This is the inner chamber of a warm-air plate shaker, which runs up to 100 °C, is wiped with 70% ethanol and must keep a 200 ml spill from the electrical parts below. It stands inside a housing whose top opening is 208 x 184 mm, and a push-on rubber seal grips its upper edge, 87 mm above the underside of its floor. Moving parts and heater need 202 x 177 mm inside.

Measured from the floor's centre, these pass through it: five 18 mm tubes at (0, 0) and (±69, ±70), welded in and standing 8 mm proud; two M10 heater glands at (82.5, ±13.3); four M4 posts at (±42, ±82); and an M6 probe at (92, 78). Glands, posts and probe seal on flat rings. The shop builds 600 a year.

A spill must stay in, so I want a pan without a joint in its floor. One sheet of 1 mm stainless 304 is laser-cut and folded up on four sides, and the box itself is welded only at its four upright corners. The side walls lap the end walls there, which gives the welder an edge to run along. At the foot of each corner, where two bends meet, the folded sheet leaves a notch 2 mm square and 2 mm high, through which a spill would run out onto the electrical parts. The weld is therefore carried down into all four notches and fills each one tight with filler rod, flush with the walls and the underside. The program draws these four fills, and the drawing must call for them. At 600 a year a deep-drawing tool would not pay.

Outside it measures 206 x 182 mm, which leaves 1 mm all round in the housing's opening, and inside 204 x 180 mm. With the tubes 8 mm high the floor holds about 0.28 l.

The thin sheet also warms quickly: the whole box weighs about 0.8 kg. Its upper edge stays plain, so that the seal can be pushed on. The tube holes are 18.1 mm, close enough to weld tight. The others are ordinary clearance holes, 10.5, 4.5 and 6.6 mm, in flat floor where the sealing rings can seat.

CAD program (FreeCAD, mm):

```python
"""Liner."""

import FreeCAD as App
import Part
from FreeCAD import Vector
from math import cos, radians, sin

CLEAR = {2: 2.4, 3: 3.4, 4: 4.5, 5: 5.5, 6: 6.6, 10: 10.5}  # clearance holes by thread


def corners(x, y):
    return [(x, y), (-x, y), (-x, -y), (x, -y)]


DECK_Z = 94.5
SHELL_Z = 189.5
SEAM = 0.2  # root gap of the welded box corners, drawn without the bead above their feet
LINER_X, LINER_Y, LINER_T, LINER_RIM = 103, 91, 1, 4
PAD_T = 6
LINER_GAP = 2 * PAD_T  # two pads lie under the floor
LINER_Z = DECK_Z + LINER_GAP
SLEEVE_D = 18
GLAND_D = 10
HEATER_R = 83
HEATER_GAP = 16
HEATER_BEND = 10
HEATER_LUGS = corners(42, 82)
HEATER_LEGS = [(HEATER_R * cos(radians(HEATER_GAP)) + HEATER_BEND * sin(radians(HEATER_GAP)),
                side * (HEATER_R * sin(radians(HEATER_GAP)) - HEATER_BEND * cos(radians(HEATER_GAP)))) for side in (1, -1)]
PROBE_AT = (92, 78)
STUDS = corners(69, 70)
SLEEVES = [*STUDS, (0, 0)]


def pierce(shape, d, points, deep=6):
    """Holes through the sheet of the piece that is being built."""
    return shape.cut([Part.makeCylinder(d / 2, deep, Vector(x, y, -deep / 2)) for x, y in points])


def rounded_block(half, along, z, h, r):
    """A block on the height z, with its two bottom edges along Y rounded."""
    block = Part.makeBox(2 * half, 2 * along, h, Vector(-half, -along, z))
    edges = [e for e in block.Edges
             if abs(e.CenterOfMass.z - z) < 1e-6 and abs(abs(e.CenterOfMass.x) - half) < 1e-6]
    return block.makeFillet(r, edges)


def bent(half, along, h, t):
    """A sheet bent up at x = -half and x = half, with its floor on z = 0."""
    outside = rounded_block(half, along, 0, h, 2 * t)
    inside = rounded_block(half - t, along + t, t, h, t)
    return outside.cut(inside)


def folded_box(x, y, h, t):
    """An open box on z = 0. The side walls lap the end walls, and the corners are welded."""
    pieces = []
    for turn, half, along, wing in ((0, x, y, y - t - SEAM), (90, y, x, x)):
        sheet = bent(half, along - 2 * t, h, t)
        walls = [Part.makeBox(t, 2 * wing, h - 2 * t, Vector(left, -wing, 2 * t)) for left in (-half, half - t)]
        piece = sheet.multiFuse(walls).removeSplitter()
        pieces.append(piece.rotated(Vector(0, 0, 0), Vector(0, 0, 1), turn))
    # Where two bends meet, the weld fills the notch at the corner's foot, so that a spill stays in
    feet = [Part.makeBox(2 * t, 2 * t, 2 * t, Vector(left, front, 0)) for left in (-x, x - 2 * t) for front in (-y, y - 2 * t)]
    return pieces[0].multiFuse([pieces[1], *feet]).removeSplitter()


liner = folded_box(LINER_X, LINER_Y, SHELL_Z + LINER_RIM - LINER_Z, LINER_T)
for d, points in ((SLEEVE_D + 0.1, SLEEVES), (CLEAR[GLAND_D], HEATER_LEGS), (CLEAR[4], HEATER_LUGS), (CLEAR[6], [PROBE_AT])):
    liner = pierce(liner, d, points)

result = liner
Part.show(result)
```
